A food valve opens when its plunger moves down 10 mm and shuts when it moves up. Please design that plunger, 20 a year. It also carries the nozzle.

Datum is the valve body's lower face; positions are with the plunger up. The body is 47 mm long, with an 8 mm bore and a side entry at height 28. The bore starts at 11, above a recess 11.5 mm wide that clears the nozzle adapter. The plunger's lower end sits at 9. There it takes a nozzle adapter: an M6x0.75 stud, 6 mm long, with a nose that must seal on a drilled cone 8 mm from the shoulder while the shoulder stays 0.5 mm clear. The upper end, at 133, is flush with a lever of 8 mm bore, held by an M3 cross pin at 125. The entry lies at 45° to the pin, clockwise from it as seen from above.

Seals are silicone O-rings, 5.5 x 1.5 mm. Food comes at up to 4 bar. A cylinder 26 mm to one side drives the lever; expect about 60 N of drag, and up to 188 N if the plunger sticks. It is washed daily.

Food, water and sliding seals call for 316 stainless steel, turned, cross drilled and ground to 7.95 mm, 0.05 mm under the bore. The length is 133 − 9 = 124 mm.

The 4 mm cross port sits 29 mm from the lower end, so it meets the entry after the 10 mm stroke. A 3.5 mm passage leads down from it to the nozzle. Rings sit at 14, 24 and 34 mm. With the plunger up, the entry lies between the lower two; with it down, between the upper two, together with the port. Grooves of 5.5 mm root squeeze each ring by 0.25 mm, or 17 %.

The off-centre drive bends the plunger. If all 60 N acts at 26 mm, the upper groove sees 1,560 / 16.3 = 96 MPa, under half of 316's yield. At 188 N it could see 300 MPa, well over the 205 MPa at which annealed 316 yields, and bend. It must therefore be made from strain-hardened 316 bar with a yield of at least 450 MPa, and sticking is to be tested.

The outlet is drilled 7.5 mm deep, so the adapter's nose lands first and its thread stays dry.

The model, in CadQuery:

```python
"""Short plunger.

The origin is the middle of its lower end, 9 mm above the brief's datum with the plunger up; z points up.
TABLE, VALVE_UNDER, PLUNGER_UNDER and lever_top count from a level 50 mm above that datum.
"""

import cadquery as cq

LEAD_IN = 0.5
TABLE = 12
LEVER_T = 9
PIN_DOWN = 8
STROKE = 10
LONG, SHORT = (54, 33), (42, 20)  # the air cylinder's height, and the length of its rod that shows
VALVE_UNDER = -50
ENTRY_Z = 28
PASSAGE = 3.5
ENTRY_ANGLES = {LONG: -30, SHORT: 45}  # where the valve's side entry points, in degrees from +x
PLUNGER_D, PLUNGER_PORT, PORT_D, PIN_HOLE, RING_ROOT, RING_GROOVE = 7.95, 29, 4, 3.1, 5.5, 2
RINGS_Z = [PLUNGER_PORT + k * STROKE / 2 for k in (-3, -1, 1)]
PLUNGER_UNDER = VALVE_UNDER + ENTRY_Z + STROKE - PLUNGER_PORT
OUTLET_D, OUTLET_PITCH, OUTLET_THREAD, OUTLET_SEAT = 6, 0.75, 6, 7.5


def lever_top(size):
    return TABLE + sum(size) + LEVER_T


size = SHORT

# Ring grooves, cross port and outlet
length = lever_top(size) - PLUNGER_UNDER
rod = cq.Workplane("XY").circle(PLUNGER_D / 2).extrude(length).edges("%CIRCLE").chamfer(LEAD_IN)

for z in RINGS_Z:
    groove = (
        cq.Workplane("XY", origin=(0, 0, z - RING_GROOVE / 2))
        .circle(PLUNGER_D)
        .circle(RING_ROOT / 2)
        .extrude(RING_GROOVE)
    )
    rod = rod.cut(groove)

seat_d = OUTLET_D - OUTLET_PITCH
outlet = (
    cq.Workplane("XZ")
    .polyline([
        (0, 0),
        (OUTLET_D / 2, 0),
        (OUTLET_D / 2, OUTLET_THREAD),  # M6x0.75
        (seat_d / 2, OUTLET_THREAD),
        (seat_d / 2, OUTLET_SEAT),
        (0, OUTLET_SEAT + 0.3 * seat_d),  # the adapter's nose seals on this cone
    ])
    .close()
    .revolve(360, (0, 0, 0), (0, 1, 0))
)
passage = cq.Workplane("XY").circle(PASSAGE / 2).extrude(PLUNGER_PORT)
port = (
    cq.Workplane("YZ", origin=(0, 0, PLUNGER_PORT))
    .circle(PORT_D / 2)
    .extrude(PLUNGER_D, both=True)
    .rotate((0, 0, 0), (0, 0, 1), ENTRY_ANGLES[size])
)
pin_hole = (
    cq.Workplane("XZ", origin=(0, 0, length - PIN_DOWN))
    .circle(PIN_HOLE / 2)
    .extrude(PLUNGER_D, both=True)
)

result = rod.cut(outlet).cut(passage).cut(port).cut(pin_hole)
```
